Behind a small quadcopter's body, one part holds the satellite receiver and the foot of the video antenna's mast. y is rearward from the aircraft's centre, z up from the ground, mm.

- Support: two metal posts, 4 in diameter, at x = ±9.7, y = 37, between decks at z = 9.5 and 29.5. The part goes on before the upper deck.
- GPS: a board 16 x 16 x 0.8 with a 15 x 15 x 4 antenna on top, facing the sky. A 12 x 8 can and a socket 2.9 high hang below; its plug is fitted from underneath.
- Mast: a 5 round stem leaning 39° rearward, seated at y = 41.9, z = 24.1. It enters 5 deep and ends in a 6.2 barb. A thin cable leaves its lower end.
- Rear blades sweep to 20 from the centre line.
- It must survive crashes and come apart without glue.
- 1,000 a year.

A rigid bracket this far back could break in a crash, and it would need screws or glue. TPU bends in a crash and can also grip by its own stretch, so one moulding does all the holding.

Two sleeves with 3.8 mm bores stretch 0.2 mm over the posts. They fill the full 20 mm between the decks, which stops the part sliding. From them a shelf 6.5 mm thick runs back and slopes down 20°. The GPS snaps into a pocket whose side walls lap 0.5 mm over its board. It lies on a ledge, and its can and socket hang in a hollow that is open below for the plug.

The mast's socket is a 4.8 mm square, so the two mould halves can form it on the slant without a slide; the round stem is gripped on four sides. A wider room underneath lets the barb spring out. Outer faces have 1° of draft, and the sleeves are straight for 3 mm where the mould parts.

CAD program (CadQuery, mm):

```python
"""Tail mount. Sleeves for the tail standoffs, the GPS shelf, and the socket of the antenna mast; drawn in the frame's axes."""

from math import cos, radians, sin, tan
import cadquery as cq

FOOT_H = 5
ARM_T = 3
BOTTOM_T = 1.5
SHORT_POST = 20
ARM_Z = FOOT_H
MOTOR_Z = ARM_Z + ARM_T
DECK_Z = MOTOR_Z + BOTTOM_T
TOP_Z = DECK_Z + SHORT_POST
CORNER_R = 1  # radius of an outline's corner where none is given
POST_D = 4
TAIL_POST = (9.7, 37)
MODULE_T = 0.8  # thickness of the GPS board
GRIP = 0.2  # by which the TPU is stretched over standoffs and mast
DRAFT = 1
TAIL_SLEEVE_D, TAIL_BORE, TAIL_BAND = 6.6, POST_D - GRIP, 1.5  # band: the sleeves are straight where the mould parts
SHELF_END, SHELF_SLOPE, SHELF_W, SHELF_T = (69, 12.6), 20, 21, 6.5
SHELF_FROM, SHELF_TOP, SHOULDER_TO, SHOULDER_W = 33.2, 24, 47.8, 24.6
GPS_AT = -11
GPS_W = 16
PATCH_W = 15
POCKET_H = 3.4
LEDGE = 1.2
HOLLOW_FROM = 42.5
CUP_AT = (57, 42.8)
MAST_LEAN = 39
STEM_D = 5
STEM_L = 24
ROOT_D = 8
MAST_BOSS = (8.2, 9.4)
SHANK_L = 5
SOCKET_W, BARB_ROOM, BARB_FROM = STEM_D - GRIP, 10, 35  # the socket is square, so that the mould's two halves make it; the barb has a room below it
SHELF = cq.Location((0, *SHELF_END), (-SHELF_SLOPE, 0, 0))
MAST = cq.Location((0, *CUP_AT), (-MAST_LEAN, 0, 0))
MAST_SEAT = MAST * cq.Location((0, 0, -STEM_L))
GPS = SHELF * cq.Location((0, GPS_AT, -POCKET_H))


def pair(*points):
    """Each point of the left side with its twin on the right."""
    return [(side * x, *rest) for x, *rest in points for side in (1, -1)]


def whole(half):
    """A symmetric outline from its left half."""
    return half + [(-x, *rest) for x, *rest in reversed(half) if x]


def outline(corners):
    """A polygon with round corners."""
    sketch = cq.Sketch().face(cq.Wire.makePolygon([(x, y, 0) for x, y, *_ in corners], close=True))
    for corner in corners:
        x, y, radius = (*corner, CORNER_R)[:3]
        sketch = sketch.reset().vertices(cq.selectors.NearestToPointSelector((x, y, 0))).fillet(radius)
    return sketch.reset()


def rounded_rect(width, length, radius):
    """A centred rectangle with round corners."""
    return cq.Sketch().rect(width, length).vertices().fillet(radius).reset()


def side_point(place, y, z):
    """A point of the centre plane, given in the axes of place, as the frame's y and z."""
    return tuple((place * cq.Location((0, y, z))).toTuple()[0])[1:]


def above(place):
    """The room above the xy plane of place."""
    return cq.Workplane(cq.Plane(place)).box(100, 100, 100, centered=(True, True, False))


def shelf_top():
    """The shelf's upper outline from the side: level between the sleeves, then sloping to its end."""
    return [(SHELF_FROM, SHELF_TOP), (SHELF_END[0] - (SHELF_TOP - SHELF_END[1]) / tan(radians(SHELF_SLOPE)), SHELF_TOP), SHELF_END]


def gps_pocket():
    """The side walls lap over the GPS board and close on its patch; the front wall stands upright."""
    board = cq.Workplane(cq.Plane(GPS)).placeSketch(rounded_rect(GPS_W, GPS_W, 1)).extrude(MODULE_T)
    sections = []
    for height in (0, SHELF_T):
        width = PATCH_W + 2 * height * tan(radians(DRAFT))
        length = GPS_W + height * tan(radians(SHELF_SLOPE + 2 * DRAFT))
        sections.append(rounded_rect(width, length, 1).moved(cq.Location((0, (GPS_W - length) / 2, height))))
    return board.union(cq.Workplane(cq.Plane(GPS)).placeSketch(*sections).loft())


def shelf_hollow(width, start, end, ceiling):
    """A room in the shelf's underside, up to a slanted ceiling."""
    floor = DECK_Z - SHELF_T
    return (
        cq.Workplane("XY", origin=(0, (start + end) / 2, floor))
        .placeSketch(rounded_rect(width, end - start, 1.5))
        .extrude(SHELF_TOP - floor, taper=DRAFT)
        .cut(above(ceiling))
    )


lean, low, high = tan(radians(DRAFT)), SHELF_TOP - TAIL_BAND, SHELF_TOP + TAIL_BAND
sleeve = (
    cq.Workplane("XZ")
    .polyline([
        (0, DECK_Z),
        (TAIL_SLEEVE_D / 2 - lean * (low - DECK_Z), DECK_Z),
        (TAIL_SLEEVE_D / 2, low),
        (TAIL_SLEEVE_D / 2, high),
        (TAIL_SLEEVE_D / 2 - lean * (TOP_Z - high), TOP_Z),
        (0, TOP_Z),
    ])
    .close()
    .revolve(360, (0, 0), (0, 1))
)

seat_y, seat_z = side_point(MAST_SEAT, 0, 0)
boss = (
    cq.Workplane("XY", origin=(0, seat_y, seat_z + ROOT_D / 2 * sin(radians(MAST_LEAN))))
    .placeSketch(rounded_rect(*MAST_BOSS, 2.5))
    .extrude(-SHELF_T, taper=-DRAFT)
    .cut(above(MAST_SEAT))
)

side = (
    cq.Workplane("YZ")
    .polyline([
        *shelf_top(),
        side_point(SHELF, 0, -SHELF_T),
        side_point(SHELF, (SHELF_FROM - SHELF_END[0]) / cos(radians(SHELF_SLOPE)), -SHELF_T),
    ])
    .close()
    .extrude(SHOULDER_W, both=True)
)

mount = (
    cq.Workplane("XY", origin=(0, 0, SHELF_TOP))
    .placeSketch(outline(whole([
        (TAIL_POST[0] - 2, SHELF_FROM + 0.5),
        (SHOULDER_W / 2, TAIL_POST[1] + 0.5),
        (SHOULDER_W / 2, SHOULDER_TO - 1.5, 1.5),
        (SHELF_W / 2, SHOULDER_TO),
        (SHELF_W / 2, SHELF_END[0] + 0.5, 2),
    ])))
    .extrude(-SHELF_TOP, taper=DRAFT)
    .intersect(side)
    .union(boss)
)
for x, y in pair(TAIL_POST):
    mount = mount.union(sleeve.translate((x, y, 0)))

socket = cq.Workplane(cq.Plane(MAST_SEAT)).rect(SOCKET_W, SOCKET_W).extrude(-SHANK_L)
bores = (
    cq.Workplane("XY", origin=(0, 0, DECK_Z))
    .pushPoints(pair(TAIL_POST))
    .circle(TAIL_BORE / 2)
    .extrude(SHORT_POST)
)
mount = (
    mount.cut(socket)
    .cut(bores)
    .cut(gps_pocket())
    .cut(shelf_hollow(GPS_W - 2 * LEDGE, HOLLOW_FROM, side_point(GPS, GPS_W / 2 - LEDGE, 0)[0], GPS))
    .cut(shelf_hollow(BARB_ROOM, BARB_FROM, SHOULDER_TO, MAST_SEAT * cq.Location((0, 0, -SHANK_L))))
)

result = mount
```
